A glovebox cleans its gas in a steel column that is heated by 700 W from time to time. Three of these parts hold the column off the painted deck of its trolley.

- **Above:** the column's flat underside, stainless 304, 252 mm across, with three 7 mm holes on a 238 mm circle. Bolt heads 4 mm high stand under it elsewhere. It needs at least 10 mm of air to the deck.
- **Below:** the deck, with a flush M6 rivet nut, 12 mm long, in a 9 mm hole under each part.
- **Through it:** an M6 screw, 50 mm long, put in from above. It first passes 20 mm of flanges, must fill the nut, and clamps with up to 5 kN.
- **Heat:** the column's underside may be 200 K hotter than the deck, and little heat should be lost.
- **Handling:** the parts should stay with the column when it is lifted off.

Need: 900 a year.

The foot is a spacer that should carry clamping force but little heat. A short sleeve of stainless 304 suits both, since this steel conducts about a third as well as mild steel. It is made from bright bar, drilled through, and welded under the column so that it lifts off with it.

**Length, 15 mm.** That gives the air gap asked for. The screw then reaches 15 mm below the deck's face, right through the 12 mm nut.

**Outside, 13 mm.** The hole's centre is only 7 mm from the column's rim, so the foot stays 0.5 mm inside it. It still bears on the deck all round the 9 mm hole.

**Bore, 7.5 mm.** The M6 screw passes freely even if the foot is welded slightly off centre.

The ring of metal is 89 mm². It sees 5000 / 89 = 56 MPa under the screw. It leaks 15 W/mK x 89 mm² x 200 K / 15 mm = 18 W, so three feet cost at most 53 of the 700 W.

The model, in build123d:

```python
"""Column foot."""

from build123d import *

COLUMN_LEG = 15


def outline(points):
    """A sketch through corners (x, y) or (x, y, radius); a negative radius is a chamfer."""
    with BuildSketch() as sketch:
        with BuildLine():
            Polyline(*[p[:2] for p in points], close=True)
        make_face()
        for p in points:
            if len(p) > 2 and p[2]:
                (fillet if p[2] > 0 else chamfer)(sketch.vertices().sort_by_distance((p[0], p[1], 0))[0], abs(p[2]))
    return sketch.sketch


def turned(profile, on=Location(), mode=Mode.ADD):
    """A profile of (r, z) revolved about z of a place."""
    revolve(on * (Plane.XZ * outline(profile)), Axis(on.position, Plane(on).z_dir), mode=mode)


def steps(*rows, bore=0):
    """The profile of a shaft from z = rows[0] through lands (diameter, up to z)."""
    z, profile = rows[0], [(bore / 2, rows[0])]
    for d, end in rows[1:]:
        profile += [(d / 2, z), (d / 2, end)]
        z = end
    return profile + [(bore / 2, z)]


COLUMN_FOOT_D = 13
COLUMN_FOOT_BORE = 7.5
d = COLUMN_FOOT_D
high = COLUMN_LEG
bore = COLUMN_FOOT_BORE

with BuildPart() as part:
    turned(steps(0, (d, high), bore=bore))

result = part.part
```
